- Job: carries water from a supply pipe past a screw-down stem to a garden hose, and holds the valve to a deck or wall.
- Datum: centre of the mounting face, Z outwards along the pipe.
- Pipe: 1/2-14 NPT male, entering 13.6 mm. Pad: 46 mm round. Two No. 6 trim-head screws at Y ±16.6.
- Hose: 3/4-11.5 NH coupling, sealing at X 18.4, Z 53.0, its axis 60° from Z towards +X.
- Stem axis: crosses Z at 29.8 and rises 20° towards −X. Stations from there:
  - shut, a 12 mm rubber washer has its face at 1.8 and needs 0.4 squeeze; its cup, 13.4 mm outside, may overrun 2.5 inwards
  - stem thread M15 × 1.5, working between 7.8 and 23.3
  - support washer, 16.3 mm across, at 23.3 to 24.5
  - packing nut, M20 × 1, from 19.7 outwards.
- Loads: 8.6 bar; 300 N sideways at the hose.
- Flow: 15 L/min at 1 bar drop.
- Fresh water to 70 °C, salt spray, bright finish. 20,000 a year.

Two rooms with a wall between them call for a cored casting, so the body is sand-cast brass CC754S, polished and chromed, with a barrel wall and partition 2.8 mm thick. One core forms the inlet room and the other the outlet room.

The partition carries a raised seat with its crest at station 2.2, which gives the 0.4 mm squeeze. The ring is 10.2 mm across there and 10.9 at its foot, so it enters the 12 mm cup when the stem overruns. The 8.5 mm port passes about 18 L/min at 1 bar, taking a discharge coefficient of 0.38. Its lip is rounded to 0.5 mm to spare the rubber.

Seat, stem thread and neck thread share one axis and are cut in one chucking. The bore beside the seat is 13.6 mm, which lets the 13.4 mm cup through.

The pipe thread is full to 15.4 mm, one turn more than the pipe needs, so the spout can be aimed. A 25.4 mm hexagon takes the spanner. Its flats face the two screws, which leaves room for their heads on the 41.3 mm flange.

The model, in CadQuery:

```python
"""Body."""

from math import cos, radians, tan
import cadquery as cq

FLANGE_D, FLANGE_T, FLANGE_EDGE = 41.3, 1.6, 0.5
MOUNT_R, MOUNT_D, MOUNT_SINK = 16.6, 3.6, 5.4  # two holes for No. 6 screws with small trim heads
COLLAR_D = 25.2
HEX_AF, HEX_FROM, HEX_TO, HEX_CORNER = 25.4, 5.6, 9.7, 1.5  # wrench flats, as cast
SLEEVE_D, SLEEVE_TOP_D, SLEEVE_TO, SLEEVE_STEP = 24.8, 24.2, 16.2, 0.3
BARREL_D, BARREL_FROM = 22.8, 18.3  # where a narrow band above the sleeve necks in, and the barrel begins to swell
PIPE_D = 21.22
PIPE_BORE = 18.32
PIPE_TAPER = 1 / 16
PIPE_DEPTH, PIPE_BORE_DEPTH, PIPE_MOUTH = 15.4, 19, 21.8  # full thread for a wrench-tight pipe (13.6) and one turn more
SPOUT_X, SPOUT_Z, SPOUT_LEAN, SPOUT_D, SPOUT_BLEND = 12.9, 49.8, 60, 17, 2
BACK = [(-11.8, 24), (-12, 32), (-11.3, 40.5), (-6, 47.3), (1.4, 52.8)]
THROAT = [(11.7, 23.5), (11.7, 29.5), (11.1, 34.3), (10.7, 38), (12.4, 41)]
SECTIONS = 12
HOSE_D, HOSE_ROOT, HOSE_PITCH, HOSE_FLAT, HOSE_LENGTH = 26.6, 24.1, 2.209, 0.35, 6.4  # 3/4-11.5 NH male
HOSE_EDGE_D, HOSE_BACK, HOSE_START = 23.8, 0.3, -1.5
WALL, MOUTH_D, MOUTH_FROM = 2.8, 17.5, 3.5
INLET_CORE, NECK_CORE, CORE_ROUND, STOCK = 14.2, 10.5, 0.6, 1.5
STEM_Z, STEM_RISE = 29.8, 20
NECK_D, NECK_BLEND, NECK_END = 19, 3.5, 24.5
NECK_THREAD = 20
RELIEF_D = 18.6
RELIEF_FROM = 17.8
RELIEF_TO = 19.2
STEM_THREAD = 15
NECK_BORE = 13.6
BORE_THREAD_FROM = 4.5
SEAT_AT = 2.2
SEAT_D = 10.2
SEAT_ROUND = 0.5
PORT_D = 8.5
SEAT_FOOT, SEAT_SHOULDER, SEAT_SLOPE = 11, 0.4, 30  # the seat enters the stem's cup, so that only rubber stops the stem
FLOOR_DROP, ROOF_RISE = 9.2, 6.5  # the partition's legs, below and above the stem's axis
SUPPORT_SEAT = 16.5
SUPPORT_T = 1.2
PORT_TO = -WALL - STOCK  # the port is drilled at full size past the partition's cast back
SUPPORT_AT = NECK_END - SUPPORT_T
NECK = cq.Plane(cq.Location((0, 0, STEM_Z), (0, STEM_RISE - 90, 0)))
SPOUT = cq.Plane(cq.Location((SPOUT_X, 0, SPOUT_Z), (0, SPOUT_LEAN, 0)))
PIPE_ROOT, PIPE_CREST = ([(d, 0), (d - depth * PIPE_TAPER, depth)] for d, depth in ((PIPE_D, PIPE_DEPTH), (PIPE_BORE, PIPE_BORE_DEPTH)))
HOSE_END = [(HOSE_EDGE_D, HOSE_BACK), (HOSE_D, HOSE_BACK + 1.4), (HOSE_D, HOSE_LENGTH - 0.8), (HOSE_EDGE_D, HOSE_LENGTH)]
NECK_TIP = [(NECK_D, RELIEF_FROM - 0.2), (RELIEF_D, RELIEF_FROM), (RELIEF_D, RELIEF_TO), (NECK_THREAD, RELIEF_TO + 1),
            (NECK_THREAD, NECK_END - 0.6), (NECK_THREAD - 1.2, NECK_END)]
SEAT_BOSS = [(SEAT_FOOT, -1), *[(SEAT_D - 2 * rise * tan(radians(SEAT_SLOPE)), SEAT_AT + rise) for rise in (-SEAT_SHOULDER, STOCK)]]


def turned(outline, plane=cq.Plane.XY()):
    """Revolves an outline of (diameter, height) points about the plane's normal."""
    points = [(0, outline[0][1]), *[(d / 2, z) for d, z in outline], (0, outline[-1][1])]
    section = cq.Workplane(cq.Plane(plane.origin, plane.xDir, -plane.yDir))
    return section.polyline(points).close().revolve(360, (0, 0), (0, 1))


def barrel(inset=0):
    """The barrel that bends into the spout, or the room inside it."""
    back, throat = (cq.Edge.makeSpline([cq.Vector(side * BARREL_D / 2, 0, BARREL_FROM), *[cq.Vector(x, 0, z) for x, z in line],
                                        SPOUT.toWorldCoords((side * SPOUT_D / 2, 0))], tangents=[cq.Vector(0, 0, 1), SPOUT.zDir])
                    for side, line in ((-1, BACK), (1, THROAT)))
    sections = []
    for t in (k / SECTIONS for k in range(SECTIONS + 1)):
        across = (throat.positionAt(t) - back.positionAt(t)).normalized()
        a = back.positionAt(t) + across * (inset / across.cross(back.tangentAt(t)).Length)
        b = throat.positionAt(t) - across * (inset / across.cross(throat.tangentAt(t)).Length)
        plane = cq.Plane((a + b) * 0.5, across, across.cross(cq.Vector(0, 1, 0)))
        sections.append(cq.Workplane(plane).circle((b - a).Length / 2).val())
    return cq.Workplane(obj=cq.Solid.makeLoft(sections))


def body_skin():
    """The outside of the casting, between its three machined ends."""
    skin = barrel().union(turned([(NECK_D, 0), (NECK_D, RELIEF_FROM - 0.2)], NECK))
    skin = skin.edges("%BSPLINE").filter(lambda e: e.Center().x < -5).fillet(NECK_BLEND)
    skin = skin.union(turned([(SPOUT_D - 3, -0.5), (HOSE_EDGE_D, HOSE_BACK)], SPOUT))
    skin = skin.edges("%BSPLINE").filter(lambda e: e.Center().x > 5 and e.Center().z > 41).fillet(SPOUT_BLEND)
    sleeve = turned([(SLEEVE_D, HEX_TO), (SLEEVE_TOP_D, SLEEVE_TO), (SLEEVE_TOP_D - 2 * SLEEVE_STEP, SLEEVE_TO + SLEEVE_STEP), (BARREL_D, BARREL_FROM)])
    band = (
        cq.Workplane(origin=(0, 0, FLANGE_T))
        .polygon(6, HEX_AF / cos(radians(30)))
        .extrude(HEX_TO - FLANGE_T)
        .edges("|Z")
        .fillet(HEX_CORNER)
        .intersect(turned([(SLEEVE_D + 6, 0), (SLEEVE_D + 6, HEX_TO - 0.8), (SLEEVE_D, HEX_TO)]))
    )
    return skin.union(sleeve).union(band)


def waterway():
    """The two cored rooms, on either side of the partition and its raised seat."""
    half = WALL / 2
    partition = (
        cq.Workplane(cq.Plane(NECK.origin, NECK.xDir, -NECK.yDir))
        .moveTo(-FLOOR_DROP - half, NECK_END)
        .lineTo(-FLOOR_DROP - half, half)
        .tangentArcPoint((-FLOOR_DROP + WALL, -WALL), relative=False)
        .lineTo(ROOF_RISE - WALL, -WALL)
        .tangentArcPoint((ROOF_RISE - half, -WALL - half), relative=False)
        .lineTo(ROOF_RISE - half, -NECK_END)
        .lineTo(ROOF_RISE + half, -NECK_END)
        .lineTo(ROOF_RISE + half, -WALL - half)
        .tangentArcPoint((ROOF_RISE - WALL, 0), relative=False)
        .lineTo(-FLOOR_DROP + WALL, 0)
        .tangentArcPoint((-FLOOR_DROP + half, half), relative=False)
        .lineTo(-FLOOR_DROP + half, NECK_END)
        .close()
        .extrude(BARREL_D, both=True)
    )
    # Round the rooms where the partition meets the barrel, but not at the barrel's ends
    rooms = (
        barrel(WALL)
        .cut(partition)
        .faces("not %BSPLINE")
        .edges("not %LINE")
        .filter(lambda e: BARREL_FROM + 1 < e.Center().z < SPOUT_Z - 1)
        .fillet(CORE_ROUND)
    )
    return (
        rooms.cut(turned(SEAT_BOSS, NECK))
        .union(turned([(NECK_CORE, SEAT_AT + 2), (NECK_CORE, NECK_END)], NECK))
        .union(turned([(INLET_CORE, 0), (INLET_CORE, SLEEVE_TO), (BARREL_D - 2 * WALL, BARREL_FROM)]))
        .union(turned([(SPOUT_D - 2 * WALL, 0), (MOUTH_D, MOUTH_FROM), (MOUTH_D, HOSE_LENGTH)], SPOUT))
    )


def hose_groove():
    """One turn of the hose thread's 60 degree groove."""
    root, top = HOSE_ROOT / 2, HOSE_D / 2 + 0.1
    half = HOSE_FLAT / 2 + (top - root) * tan(radians(30))
    return (
        cq.Workplane("XZ")
        .polyline([(root, -HOSE_FLAT / 2), (top, -half), (top, half), (root, HOSE_FLAT / 2)])
        .close()
        .sweep(cq.Workplane(obj=cq.Wire.makeHelix(HOSE_PITCH, HOSE_PITCH, root)), isFrenet=True)
    )


around_collar = cq.Workplane(origin=(0, 0, FLANGE_T)).circle(FLANGE_D / 2).circle(COLLAR_D / 2).extrude(HEX_FROM - FLANGE_T)
flange = cq.Workplane().circle(FLANGE_D / 2).extrude(FLANGE_T).edges("%CIRCLE").fillet(FLANGE_EDGE)
part = (
    body_skin()
    .cut(around_collar)
    .union(flange)
    .union(turned(NECK_TIP, NECK))
    .union(turned(HOSE_END, SPOUT))
    .cut(waterway())
)
# Pipe thread, its tapered bore and its countersink
for outline in (PIPE_ROOT, PIPE_CREST, [(PIPE_MOUTH, 0), (PIPE_BORE, (PIPE_MOUTH - PIPE_BORE) / 2)]):
    part = part.cut(turned(outline))
# Port, seat with its rounded lip, stem thread and the support washer's recess
part = part.cut(turned([(PORT_D, PORT_TO), (PORT_D, SEAT_AT), (NECK_BORE, SEAT_AT), (NECK_BORE, BORE_THREAD_FROM), (STEM_THREAD, BORE_THREAD_FROM),
                        (STEM_THREAD, SUPPORT_AT), (SUPPORT_SEAT, SUPPORT_AT), (SUPPORT_SEAT, NECK_END)], NECK))
seat = NECK.toWorldCoords((0, 0, SEAT_AT))
part = (
    part.edges("%CIRCLE")
    .filter(lambda e: e.radius() < PORT_D / 2 + 0.1 and (e.Center() - seat).Length < 0.1)
    .fillet(SEAT_ROUND)
)
part = (
    part.copyWorkplane(cq.Workplane(origin=(0, 0, FLANGE_T)))
    .pushPoints([(0, -MOUNT_R), (0, MOUNT_R)])
    .cskHole(MOUNT_D, MOUNT_SINK, 90, depth=FLANGE_T)
)
groove = hose_groove().val()
for turn in range(4):
    part = part.cut(cq.Workplane(obj=groove.moved(SPOUT.location * cq.Location((0, 0, HOSE_START + turn * HOSE_PITCH)))))

result = part
```
